- Upright guide for a sprung drive unit in a small indoor robot. Two posts guide each unit.
- It stands between two plates with 146 mm between their faces. Each plate has a 6.6 mm hole on the post's axis.
- The unit's bracket has two seats of 16 mm, reamed in line, for standard oil-filled bronze bushes that slide on the post. The bushes' middles are about 17 and 94 mm above the lower plate.
- Travel: 9 mm down and 5 mm up from there, many times a day.
- Rubber stops, cut to suit, grip the post: 3 mm high at the bottom, 42 mm at the top. The upper one is 13.7 mm outside.
- Load: up to 100 N sideways at any height.
- Splashes of mop water from below.
- The two posts of a unit must end up exactly as far apart as its bushes.
- 600 a year.

A bush that fits a 16 mm seat is a standard size for a 10 mm shaft, so the post is 10 mm. Bronze wants a hard, smooth, rust-resistant partner: ground and chromed shafting comes like that, and only needs cutting, facing and tapping.

With 100 N at mid-span the bending stress is 100 x 146 / 4 / 98 = 37 MPa, which is little for this steel.

The length is 146 mm, the distance between the plates, so the faced ends set that distance too. Each end has an M6 thread 15 mm deep, which leaves 2 mm of wall round it. An M6 screw has 0.3 mm of play all round in a 6.6 mm hole. The screws are tightened with the bracket already on the posts, so the bushes set the spacing and the slide doesn't bind. A 0.5 mm chamfer at each end leads the bushes and the rubber stops on.

The model, in OpenSCAD:

```openscad
// Guide post. Its screws float in their holes, and are tightened with the bracket on, so that the bushes set the spacing.

$fn = 96;

PILLAR_L = 146;
END_THREAD = 15;
POST_D = 10;
M6_CORE_D = 5;
CHAMFER = 0.5;
eps = 0.01;

// A tapped hole from its mouth downward: thread, the tap drill's run-out and its point.
module blind_hole(d, core_d, depth) {
    core = core_d / 2;
    end = depth + 3;
    rotate_extrude()
        polygon([
            [0, eps], [d / 2, eps], [d / 2, -depth], [core, -depth],
            [core, -end], [0, -end - core * tan(31)]
        ]);
}

module rod(d, length, c) {
    rotate_extrude()
        polygon([
            [0, 0], [d / 2 - c, 0], [d / 2, c],
            [d / 2, length - c], [d / 2 - c, length], [0, length]
        ]);
}

difference() {
    rod(POST_D, PILLAR_L, CHAMFER);
    mirror([0, 0, 1])
        blind_hole(6, M6_CORE_D, END_THREAD);
    translate([0, 0, PILLAR_L])
        blind_hole(6, M6_CORE_D, END_THREAD);
}
```
